This plate carries everything in a fanless processor heat sink. Datum: its centre and underside; x across, y along, in mm.

- **Below:** a copper plate, 48 x 68 x 2.6, corners R3.5, standing 2.0 proud.
- **Above:** aluminium fins, and two water-filled heat pipes, 8 x 2.5, flush with the top. The middle line of one runs (-22, 45.3), (-22, 4.6), (33, 4.6), (33, 36.3), bent at R18, and its round ends reach 4 further; the other is turned 180°. All joints must conduct heat.
- **Nuts** at (34, 47.5), (-34, -47.5), (±34.5, 0): 7.2 holes. From below, each takes a bush with a 2.4 long sleeve and a flange 8 across and 2.3 thick, up to 0.3 proud.
- **Carrier:** posts need 9 x 11 long holes at (-34, 47.5) and (34, -47.5). A peg, 4 across and 2.5 high, enters at (25, 48) only. Hooks 1.4 thick pass the ends at (32.3, 54) and (-32.3, -54), inside the 108 length.

The middle nuts press down with 1,350 N together against the copper. Room is 80 x 110, 5 thick. We need 100,000 a year.

The plate has to conduct and also bend under 1,350 N without a set, so I take aluminium 6061-T6, sawn from extruded bar and milled from both sides. Nickel plating lets solder wet it, and soft solder spares the water-filled pipes.

At 4.5 mm thick it takes pipe grooves 2.6 deep and a recess 0.6 deep, with 1.3 mm left between them. That floor keeps the plate unbroken between the middle nuts. I estimate 165 MPa beside their holes, against a yield of 240; this needs a test. The grooves are 0.3 wider than the pipes, and wider still round the outer bend.

Under each nut a pocket 2 mm deep takes the bush's flange and leaves 2.5 mm for its sleeve. The pockets open to the edge, so the cutter can run out. The ends are set back 1.5 mm at the two hooks. The peg's hole is blind, 6 mm across and 3 deep, with no twin at the opposite corner, so a turned carrier can't seat.

The part in FreeCAD (millimetres):

```python
"""Base."""

import FreeCAD as App
import Part
from FreeCAD import Vector

BASE_W, BASE_L, BASE_T, BASE_R = 78, 108, 4.5, 0.8
MID_X, CORNER_X, CORNER_Y = 34.5, 34, 47.5  # studs and guide pins of the LGA 3647 narrow bolster plate
NUTS = [(CORNER_X, CORNER_Y), (-CORNER_X, -CORNER_Y), (-MID_X, 0), (MID_X, 0)]  # in the order of tightening
GUIDES = [(-CORNER_X, CORNER_Y), (CORNER_X, -CORNER_Y)]
GUIDE_W, GUIDE_L = 9, 11
POCKET_W, POCKET_DEPTH = 8.5, 2  # under each nut, open to the edge
SETBACK, SETBACK_X, SETBACK_R = 1.5, 29.5, 3.2  # of the end faces at the corner nuts, for the carrier's hooks
NUT_HOLE, SIDE_GAP, FLOOR_GAP = 7.2, 0.15, 0.1  # solder fills the gaps round plate and pipes
RECESS_DEPTH = 0.6  # shallow, so that the base runs on unbroken under the pipes and carries the clamp load
PEG_AT, PEG_HOLE, PEG_DEPTH = (25, 48), 6, 3  # at the pin 1 corner only, so that the carrier fits one way round
PLATE_W = 48
PLATE_L = 68
PLATE_R = 3.5
PIPE_R, PIPE_Y = 18, 4.6
PIPE_W = 8
PIPE_T = 2.5
PIPE_OUTER_END, PIPE_INNER_END = (33, 37), (-22, 46)  # of the groove's middle line
GROOVE_EASED_R = 14  # the groove is wider round the outer bend
GROOVE_DEPTH = PIPE_T + FLOOR_GAP


def upright_edges(shape):
    return [
        e
        for e in shape.Edges
        if len(e.Vertexes) == 2
        and abs(e.Vertexes[0].X - e.Vertexes[1].X) < 1e-4
        and abs(e.Vertexes[0].Y - e.Vertexes[1].Y) < 1e-4
    ]


def line(start, end):
    return Part.LineSegment(start, end).toShape()


def arc(start, middle, end):
    return Part.Arc(start, middle, end).toShape()


def bend(start, end, centre):
    """Arc of less than half a turn round a centre."""
    radius = (start - centre).Length
    middle = centre + (start + end - centre * 2).normalize() * radius
    return arc(start, middle, end)


def prism(edges, height):
    return Part.Face(Part.Wire(edges)).extrude(Vector(0, 0, height))


def slot(a, b, width, height):
    """Slot with round ends centred on a and b."""
    u = (b - a).normalize() * (width / 2)
    v = Vector(-u.y, u.x, 0)
    return prism(
        [line(a - v, b - v), arc(b - v, b + u, b + v), line(b + v, a + v), arc(a + v, a - u, a - v)],
        height,
    )


def rounded_block(x, y, width, length, height, radius):
    """Block centred on x, y, with its upright edges rounded."""
    block = Part.makeBox(width, length, height, Vector(x - width / 2, y - length / 2, 0))
    return block.makeFillet(radius, upright_edges(block))


def base_blank():
    x, y = BASE_W / 2, BASE_L / 2
    half = [(x, y - SETBACK), (SETBACK_X, y - SETBACK), (SETBACK_X - SETBACK, y), (-x, y)]
    points = [Vector(u, v, 0) for u, v in half + [(-u, -v) for u, v in half]]
    blank = Part.Face(Part.makePolygon(points + points[:1])).extrude(Vector(0, 0, BASE_T))
    for edge_x, radius in ((SETBACK_X, SETBACK_R), (x, BASE_R)):
        edges = [e for e in upright_edges(blank) if abs(abs(e.Vertexes[0].X) - edge_x) < 1e-4]
        blank = blank.makeFillet(radius, edges)
    return blank


def pipe_groove():
    """Groove of a heat pipe, from its inner leg to its outer one."""
    w = PIPE_W / 2 + SIDE_GAP
    inner_x, inner_y = PIPE_INNER_END
    outer_x, outer_y = PIPE_OUTER_END

    def at(x, y):
        return Vector(x, y, BASE_T - GROOVE_DEPTH)

    bend_y = PIPE_Y + PIPE_R
    eased_y = PIPE_Y + GROOVE_EASED_R
    inner_centre = at(inner_x + PIPE_R, bend_y)
    outer_centre = at(outer_x - PIPE_R, bend_y)
    eased_centre = at(outer_x - GROOVE_EASED_R, eased_y)
    return prism(
        [
            line(at(inner_x - w, inner_y), at(inner_x - w, bend_y)),
            bend(at(inner_x - w, bend_y), at(inner_x + PIPE_R, PIPE_Y - w), inner_centre),
            line(at(inner_x + PIPE_R, PIPE_Y - w), at(outer_x - GROOVE_EASED_R, PIPE_Y - w)),
            bend(at(outer_x - GROOVE_EASED_R, PIPE_Y - w), at(outer_x + w, eased_y), eased_centre),
            line(at(outer_x + w, eased_y), at(outer_x + w, outer_y)),
            arc(at(outer_x + w, outer_y), at(outer_x, outer_y + w), at(outer_x - w, outer_y)),
            line(at(outer_x - w, outer_y), at(outer_x - w, bend_y)),
            bend(at(outer_x - w, bend_y), at(outer_x - PIPE_R, PIPE_Y + w), outer_centre),
            line(at(outer_x - PIPE_R, PIPE_Y + w), at(inner_x + PIPE_R, PIPE_Y + w)),
            bend(at(inner_x + PIPE_R, PIPE_Y + w), at(inner_x + w, bend_y), inner_centre),
            line(at(inner_x + w, bend_y), at(inner_x + w, inner_y)),
            arc(at(inner_x + w, inner_y), at(inner_x, inner_y + w), at(inner_x - w, inner_y)),
        ],
        GROOVE_DEPTH,
    )


nut_holes = [Part.makeCylinder(NUT_HOLE / 2, BASE_T, Vector(x, y, 0)) for x, y in NUTS]
guide_reach = (GUIDE_L - GUIDE_W) / 2
guide_holes = [
    slot(Vector(x, y - guide_reach, 0), Vector(x, y + guide_reach, 0), GUIDE_W, BASE_T) for x, y in GUIDES
]

# pockets for the bushes' flanges
mid_pockets = [
    slot(Vector(side * MID_X, 0, 0), Vector(side * (MID_X + POCKET_W), 0, 0), POCKET_W, POCKET_DEPTH)
    for side in (1, -1)
]
corner_pockets = [
    rounded_block(
        side * (CORNER_X + POCKET_W),
        side * (CORNER_Y + POCKET_W),
        3 * POCKET_W,
        3 * POCKET_W,
        POCKET_DEPTH,
        POCKET_W / 2,
    )
    for side in (1, -1)
]

recess = rounded_block(
    0, 0, PLATE_W + 2 * SIDE_GAP, PLATE_L + 2 * SIDE_GAP, RECESS_DEPTH, PLATE_R + SIDE_GAP
)
peg_hole = Part.makeCylinder(PEG_HOLE / 2, PEG_DEPTH, Vector(*PEG_AT, 0))
groove = pipe_groove()
grooves = [groove, groove.rotated(Vector(0, 0, 0), Vector(0, 0, 1), 180)]  # pipe grooves

base = base_blank()
for tool in nut_holes + guide_holes + mid_pockets + corner_pockets + [recess, peg_hole] + grooves:
    base = base.cut(tool)

result = base.removeSplitter()
Part.show(result)
```
